Inside a geared hub motor, grease from the planet gears must be kept off the motor beside them, and this part is the wall between the two; 6,000 are used a year. It turns with the wheel, clamped between six pads and the ring gear by M3 screws on a 110 mm circle. Taking the pads' face as zero, a flange 46 mm across turns 1.5 mm below it and standing pins end 1.3 mm above it at radius 30, while the housing has six ribs reaching in to radius 53.9, midway between the screws, and a wall at radius 59.2; at assembly a gear 23 mm across its tips passes through the middle, where its 18.2 mm neck then runs.

Only 1.3 mm is free below the pins and the part lies in a screwed joint, so it is steel sheet 0.5 mm thick. That leaves 0.8 mm to the pins, and steel doesn't creep under the screws as a plastic sheet would. Galvanised coil needs no plating afterwards, and one stroke of a compound die cuts holes and outline.

The disc is 107 mm across, 0.4 mm clear of the ribs. Six lugs, 7 mm wide, reach out to radius 58.5 round the 3.4 mm screw holes. The bore is 25 mm, which lets the gear through with 1 mm to spare all round. In use that leaves a 3.4 mm gap round the neck, so the part holds back thrown grease but doesn't seal.

The part in build123d (millimetres):

```python
"""Grease shield."""

from build123d import *

SCREWS = 6
SPIGOT_R = 55
RING_SCREW_R = 55
LUG_R = 3.5
SHIELD_T = 0.5
SHIELD_BORE = 25


def ring_outline(r):
    """The ring gear's and the shield's outside: a disc with six screw lugs."""
    with BuildSketch() as outline:
        Circle(r)
        with PolarLocations(RING_SCREW_R - 1.5, SCREWS, 30):
            SlotCenterToCenter(3, 2 * LUG_R)
    return outline.sketch


with BuildPart() as shield:
    with BuildSketch():
        add(ring_outline(SPIGOT_R - 1.5))
        Circle(SHIELD_BORE / 2, mode=Mode.SUBTRACT)
        with PolarLocations(RING_SCREW_R, SCREWS, 30):
            Circle(3.4 / 2, mode=Mode.SUBTRACT)
    extrude(amount=SHIELD_T)

result = shield.part
```
